- The left half of the shell of a UAV's rudder; a right half closes it.
- Datum: the hinge line, which leans 7° aft. The rudder's ends are level, 1,553 apart in height.
- Trailing edge: 255 behind the hinge at the foot, 209 at the top, and 3.2 thick over both halves.
- The fixed fin ends 14 ahead of the hinge. The rudder turns ±25° and must keep its gap.
- Inside, a 40 tube runs along the hinge, and a rib 9.5 thick stands near each end. Hinge brackets and a drive horn occupy the last 35 or so at both ends, from the nose to 30 behind the hinge.
- Air load about 1.2 kPa at full deflection.
- Two per aircraft, 48 a year.

The tube and ribs take the drive's torque, so the skin only has to hold its shape under about 1.2 kPa. I choose 0.91 mm 5052-H32, which forms well and stands sea air under paint.

Alone it wouldn't hold that shape. The end ribs stand 1,485 apart, and the flat face between them is about 240 wide at the foot. With half the load on each face, 0.6 kPa, and its long edges taken as hinged, it sags 5qb⁴/384D = 5 × 0.0006 × 240⁴ / (384 × 4,930) = about 5 mm. So I ask the rudder's designer for seven more ribs, of rigid foam 20 mm thick, glued between the halves behind the tube. Each reaches from 22 behind the hinge to 20 ahead of the trailing edge, and fills the depth between the faces. They are glued into this half first, and pass behind the tube as it goes on. They stand about 185 mm apart and bring the sag under 1 mm: each panel is then about 170 × 240 and, hinged on all four edges, sags 0.0071qb⁴/D = 0.0071 × 0.0006 × 170⁴ / 4,930 = 0.7 mm.

The front is an arc of 23 mm radius about the hinge, which keeps the gap to the fin constant through ±25°. It clears the tube by 2 mm. Behind it the face runs straight to the trailing edge. Because the chord tapers while the nose radius doesn't, the wedge's angle changes along the height. A punch gives that shape in one stretch, and 48 a year are enough to keep it in use.

I split the shell on its centre plane, at nose and trailing edge, so each half goes on from the side and is glued to the ribs and to the other half. At the nose the halves meet only edge to edge, 0.91 mm wide, which is too little for glue. So I have a strap of the same sheet, 10 mm wide, glued behind that seam between the end ribs, to this half first. It leaves 1 mm to the tube, and its free edge passes the tube by 0.5 mm as the half goes on; a strap 16 wide would catch there by 0.4 mm. At the trailing edge the 1.4 mm between the halves is filled with adhesive. Both front corners are cut away to 30 mm behind the hinge for the brackets and the horn.

The model, in CadQuery:

```python
"""Left rudder skin, drawn at its place in the aircraft: x runs aft from the aircraft's nose, z up from the ground,
and y to the right from the rudder's centre plane. At the rudder's foot the hinge lies at x 9576, z 1061."""

import math
import cadquery as cq

LEFT = -1
FAR = 3000  # reach of a cut that goes right through
LIGHT_SKIN = 0.91
LUG = 9.53
NOSE_R = 23
EDGE_T = 3.2
BRACKET_W = 15.88
BUSH_FLANGE = 1.5
END_PLAY = 0.5
HORN_Y = BRACKET_W + BUSH_FLANGE + END_PLAY
FIN_FOOT = 1061
RUDDER_TOP = 2614
FIN_TOP = 2870
FIN_TAIL_X = (9831, 10000)  # at the foot and the top
RUDDER_X, RUDDER_LEAN = 9576, 7  # the hinge at the fin's foot
RUDDER_START, RUDDER_L = 18, 1540  # along the hinge, over both brackets


def sin(degrees):
    return math.sin(math.radians(degrees))


def cos(degrees):
    return math.cos(math.radians(degrees))


def tan(degrees):
    return math.tan(math.radians(degrees))


def rudder_hinge_x(z):
    return RUDDER_X + (z - FIN_FOOT) * tan(RUDDER_LEAN)


def fin_tail_x(z):
    foot, top = FIN_TAIL_X
    return foot + (top - foot) * (z - FIN_FOOT) / (FIN_TOP - FIN_FOOT)


def rudder_section(side, z):
    """The closed outline of the skin at height z."""
    x, tail = rudder_hinge_x(z), fin_tail_x(z)
    slope = math.degrees(math.atan((NOSE_R - EDGE_T / 2) / (tail - x)))
    inner_r = NOSE_R - LIGHT_SKIN

    def nose(r, a):
        return (x - r * cos(a), side * r * sin(a))

    end = 90 + slope
    return (
        cq.Workplane("XY", origin=(0, 0, z))
        .moveTo(*nose(NOSE_R, 0))
        .threePointArc(nose(NOSE_R, end / 2), nose(NOSE_R, end))
        .lineTo(tail, side * EDGE_T / 2)
        .lineTo(tail, side * (EDGE_T / 2 - LIGHT_SKIN))
        .lineTo(*nose(inner_r, end))
        .threePointArc(nose(inner_r, end / 2), nose(inner_r, 0))
        .close()
        .val()
    )


side = LEFT  # the foam ribs and the strap behind the nose seam are pieces of their own; the trailing edge is filled with adhesive

skin = cq.Workplane(obj=cq.Solid.makeLoft([rudder_section(side, z) for z in (FIN_FOOT, RUDDER_TOP)], True))

# from the drive end at the top: x runs aft, y down along the hinge
drive_end = RUDDER_START + RUDDER_L
hinge = cq.Plane(
    origin=(RUDDER_X + drive_end * sin(RUDDER_LEAN), 0, FIN_FOOT + drive_end * cos(RUDDER_LEAN)),
    xDir=(cos(RUDDER_LEAN), 0, -sin(RUDDER_LEAN)),
    normal=(0, 1, 0),
)
for y0, y1 in ((-40, HORN_Y + LUG + 1), (RUDDER_L - HORN_Y, RUDDER_L + 40)):  # room for the brackets and the horn
    room = (
        cq.Workplane(hinge)
        .polyline([(-40, y0), (30, y0), (30, y1), (-40, y1)])
        .close()
        .extrude(FAR, both=True)
    )
    skin = skin.cut(room)

result = skin
```
